We need a holder for a photo-eye that watches sacks go by on a conveyor. The eye is an M18 x 1 barrel with a 24 mm collar in front and a nut 24 mm across flats behind. It looks straight across the line.

The holder stands on the conveyor's steel side member, which has a flat top flange 22 mm wide, of 3 mm S235. Taking that flange as zero, the sacks' undersides run between -0.5 and +4 mm, and a sack is 130 mm thick. A few go on a flat frame rail instead. It must stay put when someone tugs the cable; the eye itself weighs 55 g. Make it for 240 a year.

A small upright plate is enough: 36 x 50 mm, 4 mm thick, laser-cut from S235 and welded by its lower edge to the flange. It takes up only 4 mm of the flange's 22 mm.

The hole is 18.5 mm wide and its centre is 32 mm up. There the eye looks at the lower part of a sack's side, about 30 mm above its underside, so a slack or half-filled top doesn't matter. The nut is 28 mm across its corners, which leaves 18 mm below it for the weld and a spanner.

Beside the hole 8.75 mm of steel remains on each side. A pull on the cable bends the tab most at its foot, where 30 mm of straight edge stands on the flange. A tug of 100 N downward at the end of the plug, 100 mm behind the plate, makes 10 N m. That is 125 MPa in the foot's 30 x 4 mm, and 185 MPa in a 36 mm strip of the 3 mm flange. S235 yields at 235 MPa, so both hold. The corners are rounded to 3 mm and the piece is tumbled, since hands come near it.

The model, in build123d:

```python
"""Sensor tab, drawn lying flat, with the origin in the middle of its back face.

The lower edge, which is welded to the flange, lies at y = -25, and the hole's centre at y = 7.
The edges are drawn sharp; tumbling breaks them.
Of the flat pieces listed below only "sensor tab" is built. The other sizes, outlines and comments belong to other pieces of the machine.
"""

import functools
import math
from collections import namedtuple
from build123d import *

Holes = namedtuple("Holes", "plane points d depth tapped through head", defaults=(False, False, None))  # head: a counterbore, (d, depth)
X, Y, Z = Vector(1, 0, 0), Vector(0, 1, 0), Vector(0, 0, 1)
SIDES = (-1, 1)


def facing(way, x=0, y=0, z=0):
    """The plane through a point that looks along way."""
    return Plane((x, y, z), x_dir=Y if abs(way.X) > 0.9 else X - way * way.X, z_dir=way)


def polar(r, angle):
    return r * math.cos(math.radians(angle)), r * math.sin(math.radians(angle))


def grid_of(across, along, x=0, y=0):
    return [(x + a * across / 2, y + b * along / 2) for a, b in ((1, 1), (-1, 1), (-1, -1), (1, -1))]


PITCH = {3: 0.5, 4: 0.7, 5: 0.8, 6: 1, 8: 1.25, 10: 1.5, 12: 1.75, 16: 2, 20: 2.5, 24: 3}
DRILL_POINT = 140
EDGE_BREAK = 0.3  # x 45 degrees, dressed by hand on the cut edges that stay open to the hand
TABLE_Z = 2120
TABLE_T = 30
SEAT_PAD_T = 10
LEG, LEG_WALL, LEG_GAP = 200, 6, 1180
TIE = 180
TIE_WALL = 5
FOOT_T = 20
LOWER_ARM = 1300
EYE_W = 50
EYE_REACH = 80
ROOT_GAP = 3
DRIVE_ROD_W = 80
DRIVE_ROD_WALL = 5
CHAIN_PITCH = 9.525  # ISO 606 06B
TINE_PITCH = 12 * CHAIN_PITCH
JAW_PLATE_L = 630
JAW_TUBE = 30  # inside the plate; it takes the tines' twist to the arms
CONVEYOR_HALF = 473
BELT_W = 700
BELT_T = 3
DRUM_D = 113
CHANNEL_H = 110
CHANNEL_T = 3
CHANNEL_RISE = 60
BED_T = 3
BED_SHORT = 75
TAKE_UP_T = 10
TAKE_UP_W = 36
AXLE_FLATS, TORQUE_PLATE_T = 20, 15  # a drum motor's axle lies with its flats in two forked plates
RETURN_D, RETURN_HALF, HANGER_T, HANGER_H = 50, 425, 6, 52  # rollers under the low belt's lower run
SENSOR_D = 18
SENSOR_TAB_T = 4
SENSOR_TAB_H = 50
SENSOR_Z = 32
PICK_X = 2845
PICK_Z = 2420
ROLLERS = 16
ROLLER_DROP = 36
DRIVE_CHAIN_SPAN, DRIVE_CHAIN_SLOPE, CHAIN_TAKE_UP = 33 * CHAIN_PITCH, -40, 12  # 84 links
ROLLER_XS = [TINE_PITCH * (k - (ROLLERS - 1) / 2) for k in range(ROLLERS)]
HEAD_ROLLER = Vector(PICK_X + ROLLER_XS[0], 0, PICK_Z)
PICK_MOTOR = HEAD_ROLLER + Plane.XZ.from_local_coords(polar(DRIVE_CHAIN_SPAN, DRIVE_CHAIN_SLOPE))
END_STOP_W = 400
END_STOP_T = 8
END_STOP_FOOT = 2270
END_STOP_TOP = 2540
MOTOR_PLATE_W, MOTOR_PLATE_H, MOTOR_PLATE_T = 240, 390, 10
INCLINE_HEAD, INCLINE, INCLINE_SPAN = Vector(3812, 0, 2395), 21, 1620
LOW_HEAD, LOW_SPAN, LOW_MODULES = Vector(5470, 0, 1785), 7106, 3
GUIDE_Y = 290
GUIDE_T = 6
POST = 50
POST_WALL = 2.5
PAD_T = 6
PAD_LIP, PAD_ANCHOR = 30, 78  # the anchor stands outside the leg, clear of the ties
PICK_LEGS, INCLINE_LEGS, LOW_LEGS = (PICK_X - 7 * TINE_PITCH, PICK_X + 7 * TINE_PITCH), (3870, 4530, 5190), (5490, 7550, 10490, 12550)


def incline_underside(x):
    return INCLINE_HEAD.Z - (x - INCLINE_HEAD.X) * math.tan(math.radians(INCLINE)) - (CHANNEL_H - CHANNEL_RISE) / math.cos(math.radians(INCLINE))


HOUSE_HALF = 1200
HOUSE_H = 2950
HOUSE_L = 3450
FRAME = 100
FRAME_WALL = 3
SKIN_T = 1.5
HEAD_RAIL_WALL = 6
HOUSE_POSTS, SILL_Z, CHUTE_SILL_Z = (50, 2380, 3220), 1817, 1980
CROSS_W = 1400
CROSS_HALF = 790
CROSS_SPAN = 2550
Guide = namedtuple("Guide", "size length carriage screw rows shim")  # a bought rack axis
DECK_AXIS, LIFT_AXIS = Guide(60, HOUSE_L, 400, 12, (360, 290), 3), Guide(120, HOUSE_H - 140, 400, 16, (350, 280), 3)  # shims are picked to suit the weldments
DECK_L = 2250
DECK_BAR_H = 130
DECK_BAR_T = 10
DECK_HALF = HOUSE_HALF - 0.75 * DECK_AXIS.size - DECK_AXIS.shim - DECK_BAR_T
DECK_ROLLERS = 12
DECK_PITCH = 156
DECK_FIRST = 480
DRIVER_AT = (560, 114)
AXLES_OF = {"pick": (CONVEYOR_HALF - CHANNEL_T, 15, 8), "drum": (CONVEYOR_HALF - CHANNEL_T, 25, 12), "cross": (CROSS_HALF - CHANNEL_T, 25, 12),
            "return": (RETURN_HALF, 15, 8), "deck": (DECK_HALF, 15, 8)}  # half length, d, thread
BRACE_Z, OUTRIGGER_L = 650, 880
PLATFORM_X = 3550
PLATFORM_L = 1700
PLATFORM_W = 1800
PLATFORM_T = 5
CHEEK_T = 12
TUBES = {
    "drive rod": (DRIVE_ROD_W, EYE_W, DRIVE_ROD_WALL, LOWER_ARM - 2 * (EYE_REACH + ROOT_GAP)),
    "jaw tube": (JAW_TUBE, JAW_TUBE, 2, JAW_PLATE_L - 20),
    "pedestal leg": (LEG, LEG, LEG_WALL, TABLE_Z - SEAT_PAD_T - TABLE_T - FOOT_T),
    "pedestal tie": (TIE - 30, TIE, TIE_WALL, LEG_GAP - LEG),
    "pedestal joist": (100, 150, TIE_WALL, LEG_GAP - TIE + 30),
    "pick leg": (POST, POST, POST_WALL, PICK_Z + ROLLER_DROP - CHANNEL_H - PAD_T),
    "low leg": (POST, POST, POST_WALL, LOW_HEAD.Z + CHANNEL_RISE - CHANNEL_H - PAD_T),
    **{f"{name} incline leg": (POST, POST, POST_WALL, incline_underside(x) - PAD_T, -INCLINE) for name, x in zip(("long", "middle", "short"), INCLINE_LEGS)},
    "cross tie": (POST, POST, POST_WALL, 2 * (CONVEYOR_HALF - POST)),
    "pick tie": (POST, POST, POST_WALL, PICK_LEGS[1] - PICK_LEGS[0] - POST),
    "incline tie": (POST, POST, POST_WALL, INCLINE_LEGS[1] - INCLINE_LEGS[0] - POST),
    "end tie": (POST, POST, POST_WALL, LOW_LEGS[1] - LOW_LEGS[0] - POST),
    "middle tie": (POST, POST, POST_WALL, LOW_LEGS[2] - LOW_LEGS[1] - POST),
    "bed bearer": (POST, POST, POST_WALL, 2 * (CONVEYOR_HALF - CHANNEL_T)),
    "cross bed bearer": (POST, 80, FRAME_WALL, 2 * (CROSS_HALF - CHANNEL_T)),
    "housing post": (FRAME, FRAME, FRAME_WALL, HOUSE_H - FRAME - PAD_T),
    "lift post": (FRAME, FRAME, 2 * FRAME_WALL, HOUSE_H - FRAME - PAD_T),
    "housing head rail": (FRAME, FRAME, HEAD_RAIL_WALL, HOUSE_POSTS[2] + FRAME / 2),
    "housing side rail": (FRAME, FRAME, FRAME_WALL, HOUSE_POSTS[1] - HOUSE_POSTS[0] - FRAME),
    "housing short rail": (FRAME, FRAME, FRAME_WALL, HOUSE_POSTS[2] - HOUSE_POSTS[1] - FRAME),
    "housing cross rail": (FRAME, FRAME, FRAME_WALL, 2 * HOUSE_HALF - FRAME),
    "platform beam": (FRAME, FRAME, 5, 2 * (HOUSE_HALF - 0.75 * LIFT_AXIS.size - LIFT_AXIS.shim - CHEEK_T)),
    "platform riser": (FRAME - 20, FRAME - 20, FRAME_WALL, 310),
    "platform bearer": (FRAME, POST, 4, PLATFORM_L - 2 * POST),
    "platform rim": (POST, POST, POST_WALL, PLATFORM_L),
    "outrigger": (POST, POST, POST_WALL, OUTRIGGER_L),
    "outrigger brace": (POST, POST, POST_WALL, (BRACE_Z - PAD_T - POST) * math.sqrt(2), 45, -45),
    "deck tie": (70, 30, FRAME_WALL, 2 * DECK_HALF),
}


def outline(circles):
    """The face that a band encloses which runs anticlockwise round circles (u, v, r); a negative r is a hollow corner."""
    touches = []
    for (u, v, r), (p, q, s) in zip(circles, circles[1:] + circles[:1]):
        out = math.degrees(math.atan2(q - v, p - u) - math.acos((r - s) / math.hypot(p - u, q - v)))
        touches.append((Vector(u, v) + Vector(polar(r, out)), Vector(p, q) + Vector(polar(s, out))))
    with BuildSketch() as sketch:
        with BuildLine():
            for (start, end), (onward, _) in zip(touches, touches[1:] + touches[:1]):
                Line(start, end)
                TangentArc(end, onward, tangent=end - start)
        make_face()
    return sketch.sketch


def corners(u0, u1, v0, v1, r):
    return [(u0 + r, v0 + r, r), (u1 - r, v0 + r, r), (u1 - r, v1 - r, r), (u0 + r, v1 - r, r)]


def turned(profile):
    """A solid of revolution about z, from its section in (diameter, z)."""
    with BuildPart() as body:
        with BuildSketch(Plane.XZ):
            Polygon(*[(d / 2, z) for d, z in profile], align=None)
        revolve(axis=Axis.Z)
    return body.part


def drill(*patterns):
    """Drills, taps and counterbores patterns of holes in the part that is being built."""
    for holes in patterns:
        d, depth = holes.d, holes.depth
        section = [(0, 1), (holes.head[0], 1), (holes.head[0], -holes.head[1]), (d, -holes.head[1])] if holes.head else [(0, 1), (d, 1)]
        if holes.through:
            section += [(d, -depth - 1), (0, -depth - 1)]
        else:
            section += [(d, -depth)]
            if holes.tapped:
                d, depth = d - PITCH[d], depth + 3 * PITCH[d]
                section += [(d, -holes.depth), (d, -depth)]
            section += [(0, -depth - d / 2 / math.tan(math.radians(DRILL_POINT / 2)))]
        tool = turned(section)
        with Locations(holes.plane), Locations(*holes.points):
            add(tool, mode=Mode.SUBTRACT)


def plate(flat, thickness, *patterns, centred=False, dressed=False):
    with BuildPart() as piece:
        extrude(flat, thickness / 2 if centred else thickness, dir=Z, both=centred)
        if dressed:
            chamfer([edge for face in piece.faces().filter_by(Plane.XY) for edge in face.outer_wire().edges()], EDGE_BREAK)
        drill(*patterns)
    return piece.part


def blank(length, width, corner=0, holes=(), d=0):
    with BuildSketch() as flat:
        Rectangle(length, width)
        if corner:
            fillet(flat.vertices(), corner)
        if holes:
            with Locations(*holes):
                Circle(d / 2, mode=Mode.SUBTRACT)
    return flat.face()


BEDS = {"incline": (INCLINE_SPAN - 2 * BED_SHORT, BELT_W), "low": ((LOW_SPAN - 2 * BED_SHORT) // LOW_MODULES, BELT_W), "cross": (CROSS_SPAN - 2 * BED_SHORT, CROSS_W)}


def guide_bracket_flat():
    reach = CONVEYOR_HALF - GUIDE_Y - GUIDE_T
    with BuildSketch() as flat:
        Polygon((0, -60), (0, 45), (reach, 45), (reach, 70), (-25, 70), (-25, -60), align=None)
        fillet(flat.vertices().group_by(Axis.X)[0], 10)
    return flat.face()


def gearmotor_screws(size):
    return grid_of(0.7 * size, 0.7 * size)


def motor_centre(guide):
    """Where the pinion lies in a carriage: along it, and above the track's seat."""
    return guide.carriage / 2, 1.55 * guide.size


def carriage_screws(guide):
    return [p for row in guide.rows for p in grid_of(row, 0.8 * guide.size, guide.carriage / 2, 1.6 * guide.size)]


def shim_middle(guide, side):
    """The middle of the four screws at one end of a carriage."""
    return guide.carriage / 2 + side * sum(guide.rows) / 4, 1.6 * guide.size


GEARMOTOR, LIFT_GEARMOTOR = 100, 180
LIFT_SHIM_FROM, LIFT_SHIM_L = 40, 155  # from the gear motor's shaft
GEARMOTOR_SCREW = {GEARMOTOR: (8, 100), LIFT_GEARMOTOR: (12, 200)}
SPLINE_D = 54
DECK_ROLLER_Z, DECK_TIE_Z = -28, -38  # from the track's seat
DRIVER_TAPS = Holes(facing(-Z), [(s * 90, 0) for s in SIDES], 8, 12, True)
DECK_ROLLER_XS = [DECK_FIRST + k * DECK_PITCH for k in range(DECK_ROLLERS)]


def motor_plate_flat():
    with BuildSketch() as flat:
        add(blank(MOTOR_PLATE_W, MOTOR_PLATE_H, 5))
        with Locations((0, PICK_MOTOR.Z - PICK_Z - ROLLER_DROP + CHANNEL_H + MOTOR_PLATE_H / 2)), Locations(*gearmotor_screws(GEARMOTOR)):
            SlotCenterToCenter(CHAIN_TAKE_UP, 10, rotation=DRIVE_CHAIN_SLOPE, mode=Mode.SUBTRACT)
    return flat.face()


def torque_plate_flat():
    """Its fork is open toward the belt's head, and the belt pulls the axle home."""
    axle = AXLES_OF["drum"][1]
    with BuildSketch() as flat:
        with Locations((8, 0)):
            RectangleRounded(64, 76, 5)
        with Locations((axle / 2, 0)):
            Rectangle(2 * axle, AXLE_FLATS + 0.3, align=(Align.MAX, Align.CENTER), mode=Mode.SUBTRACT)
    return flat.face()


def shim_flat(guide):
    """It lies under the four screws at one end of a carriage."""
    screws = grid_of((guide.rows[0] - guide.rows[1]) / 2, 0.8 * guide.size)
    return blank(*(2 * v + 2.5 * guide.screw for v in screws[0]), 3, screws, guide.screw + 2)


def lift_shim_flat():
    """It reaches on under two of the gear motor's screws, so that they too clamp the platform's cheek on metal."""
    along, above = motor_centre(LIFT_AXIS)
    middle = Vector(shim_middle(LIFT_AXIS, 1))
    carriage = [Vector(p) - middle for p in carriage_screws(LIFT_AXIS) if p[0] > along]
    with BuildSketch() as flat:
        with Locations(Vector(along, above) - middle):
            with Locations((LIFT_SHIM_FROM, 0)):
                RectangleRounded(LIFT_SHIM_L, LIFT_GEARMOTOR, 3, align=(Align.MIN, Align.CENTER))
            with Locations(*[p for p in gearmotor_screws(LIFT_GEARMOTOR) if p[0] > 0]):
                Circle(GEARMOTOR_SCREW[LIFT_GEARMOTOR][0] / 2 + 1, mode=Mode.SUBTRACT)
        with Locations(*carriage):
            Circle(LIFT_AXIS.screw / 2 + 1, mode=Mode.SUBTRACT)
    return flat.face()


def deck_bar_flat():
    with BuildSketch() as flat:
        add(outline(corners(0, DECK_L, DECK_TIE_Z - 22, DECK_BAR_H + 12, 12)))
        with Locations(*carriage_screws(DECK_AXIS)):
            Circle(7, mode=Mode.SUBTRACT)
        with Locations(*[(x, DECK_ROLLER_Z) for x in DECK_ROLLER_XS], *[Vector(DRIVER_AT) + p for p in DRIVER_TAPS.points]):
            Circle(5, mode=Mode.SUBTRACT)
    return flat.face()


def platform_cheek_flat():
    reach = PLATFORM_X + PLATFORM_L - HOUSE_POSTS[2] - FRAME / 2
    with BuildSketch() as flat:
        Polygon((90, 0), (reach - 560, 0), (reach, 200), (reach, 300), (420, 300), (300, LIFT_AXIS.carriage), (90, LIFT_AXIS.carriage), align=None)
        fillet(flat.vertices(), 12)
        with Locations(*[(z, x) for x, z in carriage_screws(LIFT_AXIS)]):
            Circle(9, mode=Mode.SUBTRACT)
        with Locations(motor_centre(LIFT_AXIS)[::-1]):
            Circle(SPLINE_D / 2 + 4, mode=Mode.SUBTRACT)
            with Locations(*gearmotor_screws(LIFT_GEARMOTOR)):
                Circle(7, mode=Mode.SUBTRACT)
    return flat.face()


RETURN_Z, HANGER_Z = -DRUM_D / 2 - BELT_T - RETURN_D / 2, CHANNEL_RISE - CHANNEL_H - HANGER_H / 2  # from the drums' axes
PANEL_LOW = (PAD_T + FRAME, SILL_Z - FRAME / 2)
FLATS = {  # outline and thickness of the plain laser-cut pieces
    "stand pad": (lambda: blank(70, 70 + 2 * PAD_LIP, 8, [(0, PAD_ANCHOR - PAD_LIP)], 14), PAD_T),
    "housing pad": (lambda: blank(FRAME, 180, 8, [(0, 65)], 18), PAD_T),
    "motor plate": (motor_plate_flat, MOTOR_PLATE_T),
    "end stop": (lambda: blank(END_STOP_W, END_STOP_TOP - END_STOP_FOOT, 10), END_STOP_T),
    "torque plate": (torque_plate_flat, TORQUE_PLATE_T),
    "roller hanger": (lambda: blank(50, HANGER_H, 3, [(0, RETURN_Z - HANGER_Z)], 9), HANGER_T),
    "deck shim": (functools.partial(shim_flat, DECK_AXIS), DECK_AXIS.shim),
    "lift shim": (lift_shim_flat, LIFT_AXIS.shim),
    "take-up lug": (lambda: blank(TAKE_UP_W, TAKE_UP_W, 2), TAKE_UP_T),
    "sensor tab": (lambda: blank(36, SENSOR_TAB_H, 3, [(0, SENSOR_Z - SENSOR_TAB_H / 2)], SENSOR_D + 0.5), SENSOR_TAB_T),
    **{f"{name} bed": (functools.partial(blank, *size), BED_T) for name, size in BEDS.items()},
    "guide bracket": (guide_bracket_flat, PAD_T),
    "side panel": (lambda: blank(TUBES["housing side rail"][3] / 2, PANEL_LOW[1] - PANEL_LOW[0]), SKIN_T),  # two to a wall, as sheet is 1500 wide
    "end panel": (lambda: blank(TUBES["housing cross rail"][3] / 2, PANEL_LOW[1] - PANEL_LOW[0]), SKIN_T),
    "upper panel": (lambda: blank(TUBES["housing cross rail"][3], HOUSE_H - SILL_Z - 1.5 * FRAME), SKIN_T),
    "chute panel": (lambda: blank(TUBES["housing cross rail"][3], HOUSE_H - CHUTE_SILL_Z - 1.5 * FRAME), SKIN_T),
    "tall panel": (lambda: blank(HOUSE_H - FRAME - PANEL_LOW[0], TUBES["housing short rail"][3]), SKIN_T),
    "deck bar": (deck_bar_flat, DECK_BAR_T),
    "platform cheek": (platform_cheek_flat, CHEEK_T),
    "platform plate": (lambda: blank(PLATFORM_L / 2, PLATFORM_W), PLATFORM_T),  # in two halves
}


def cut_plate(name, *patterns, centred=True, dressed=False):
    flat, thickness = FLATS[name]
    return plate(flat(), thickness, *patterns, centred=centred, dressed=dressed)


result = cut_plate('sensor tab', centred=False)
```
